The lid of a bench wafer coater turns on two bought hinges at the rear of its deck. They need a support that also stops the lid when it stands upright. Datum: bowl axis (y rearward) and deck top, z 0.

The hinge pins lie at y 190, z 169. Each hinge is 60 mm wide, centred at x ±40, with a 16 mm barrel. Its fixed leaf lies behind the pin, its back 8 mm below the pin's axis, with two M6 screws 36 mm apart, 18 mm behind the pin.

Opened, the lid frame's rear face stands at y 182, from 9 mm above the pins upward. It must stop there. Someone may then push the knob back with 100 N, 350 mm above the pins.

The deck offers four M5 screws from below at x ±48, y 190 and 214. Keep between y 165 and 230. Solvent drips are possible. 200 a year.

The 100 N push decides the shape. It gives 35 N m about the pins, and the stop has to answer it close to them. I let an ear rise between the two hinges, 18 mm wide, with 1 mm free on each side. It reaches 30 mm above the pins, so it takes about 1.2 kN there. At its root, 18 × 40 mm, that is only 9 MPa.

The post is one piece of 6061 flat bar, 140 × 40, sawn to length. The foot is faced, and the hinges' shelves are milled down on both sides of the ear. A groove 1 mm deep clears the hinge barrels, so the leaves lie flat.

At the deck the push makes 52 N m. With 40 mm of depth the front two screws carry about 0.8 kN each, which M5 threads in aluminium can take. The ear's face is the post's own front face, so it needs no separate machining to stop the lid upright.

The part in build123d (millimetres):

```python
"""Hinge post. Here y 0 is the line of the hinge pins, 190 mm behind the bowl axis, and z 0 lies 5 mm below the deck top, so the foot stands at z 5."""

from build123d import *

RIM_Z = 119
M5 = (5, 0.8, 15, 4.2, 18)
M6 = (6, 1, 10, 5, 13)
KERB = 5
LID_T = 7
HANGER_L = 29
LID_BUSH_T = 1.5
FLOAT = 1.5
ARM_T = 8
HINGE_X = 40
HINGE_Y = 190
HINGE_W = 60
BARREL = 16
HINGE_PITCH = 36
POST_W, POST_T, POST_R, EAR_W, EAR_H, POST_SCREWS, BARREL_ROOM, ROOM_R = 140, 40, 1, 18, 38, (96, 24), 1, 10
STEM_L = LID_T + 2 * (LID_BUSH_T + FLOAT)
STEM_Z = RIM_Z - LID_BUSH_T - FLOAT
ARM_Z = STEM_Z + STEM_L + HANGER_L
LEAF_Z, POST_Y, ROOM_X = ARM_Z + ARM_T, (POST_T - BARREL) / 2, (EAR_W + BARREL_ROOM) / 2 + ROOM_R
UP = (Align.CENTER, Align.CENTER, Align.MIN)
CUT = Mode.SUBTRACT


def barrel(d, z0, z1, mode=Mode.ADD, at=(0, 0)):
    """Adds or cuts a cylinder between two heights."""
    with Locations((*at, min(z0, z1))):
        Cylinder(d / 2, abs(z1 - z0), align=UP, mode=mode)


def tapped(d, pitch, deep, core, drilled):
    """Cuts a tapped hole down from each current location."""
    barrel(d, 0, -deep, CUT)
    barrel(core, 0, -drilled, CUT)


def grid(pitch_x, pitch_y, at=(0, 0)):
    return [(at[0] + i * pitch_x / 2, at[1] + j * pitch_y / 2) for i in (-1, 1) for j in (-1, 1)]


def pair(pitch, at=(0, 0), upright=False):
    return [(at[0], at[1] + s * pitch / 2) if upright else (at[0] + s * pitch / 2, at[1]) for s in (-1, 1)]


def facing(x, y, z, way):
    return Plane((x, y, z), z_dir=way).location


POST_HOLES, ARM_HOLES = [[at for x in (-HINGE_X, HINGE_X) for at in pair(HINGE_PITCH, (x, y))] for y in (HINGE_PITCH / 2, HINGE_Y - HINGE_PITCH / 2)]

with BuildPart() as post:
    with BuildSketch(Plane.XY.offset(KERB)), Locations((0, POST_Y)):
        RectangleRounded(POST_W, POST_T, POST_R)
    extrude(amount=LEAF_Z - KERB)
    with Locations((0, POST_Y, LEAF_Z)):  # the ear, whose front face stops the open lid
        Box(EAR_W, POST_T, EAR_H, align=UP)
    with BuildSketch(Plane.XY.offset(LEAF_Z)), Locations(*pair(2 * ROOM_X + HINGE_W, (0, BARREL / 2 - ROOM_R))):  # clears the hinges' barrels
        SlotCenterToCenter(HINGE_W, 2 * ROOM_R)
    extrude(amount=-BARREL_ROOM, mode=CUT)
    with Locations(*[(x, y, LEAF_Z) for x, y in POST_HOLES]):
        tapped(*M6)
    with Locations(*[facing(x, y, KERB, (0, 0, -1)) for x, y in grid(*POST_SCREWS, (0, POST_Y))]):
        tapped(*M5)

result = post.part
```
